A drone's retracting leg swings on a pin between two fixed cheeks. The leg is narrower than the gap, so something must keep it in the middle.

- The pin is 8 mm in diameter.
- Measured along the pin from the leg's centre, each cheek's inner face is at 25.7 mm. The leg's bearing flange, 13 mm across and made of nylon filled with solid lubricant, ends at 17 mm.
- One part fills the space on each side. The leg must still turn freely through 76 degrees.
- The end of a moving crank passes 14 mm from the pin's axis.
- A landing can push the leg along the pin with 450 N.
- No lubrication in service.
- Two legs an aircraft, 1,200 parts a year.

The space on each side is 25.7 - 17 = 8.7 mm. A plain sleeve 8.6 mm long leaves 0.1 mm a side, enough for the leg to turn freely and little enough to keep it central.

The bore is 8.1 mm, so the sleeve slips over the pin during assembly. Outside it is 11 mm. That stays within the 13 mm flange, so the whole end face has something to bear on, and it is more than 8 mm clear of the passing crank.

In a hard landing the end face carries 450 N on 43 mm², about 10 MPa. Aluminium takes that easily and adds little mass. The flange's nylon is the softer of the two, but it stands some 40 MPa, and its solid lubricant lets it turn dry against the sleeve. The sleeve is drilled, parted off and faced to length on the lathe. Length is the only size that matters, and nothing else needs machining.

The part in FreeCAD (millimetres):

```python
"""Pivot sleeve. z runs along the pin toward the cheek; z = 0 at the end facing the leg, 17.1 from the leg's centre when the sleeve lies against the cheek."""

import FreeCAD as App
import Part
from FreeCAD import Vector

SOCKET_W = 32
LEG_PIN_D = 8
CHEEK_Y = 25.7

SLEEVE_L = CHEEK_Y - SOCKET_W / 2 - 1.1

sleeve = Part.makeCylinder(5.5, SLEEVE_L)
bore = Part.makeCylinder(LEG_PIN_D / 2 + 0.05, SLEEVE_L + 2, Vector(0, 0, -1))

result = sleeve.cut(bore)
Part.show(result)
```
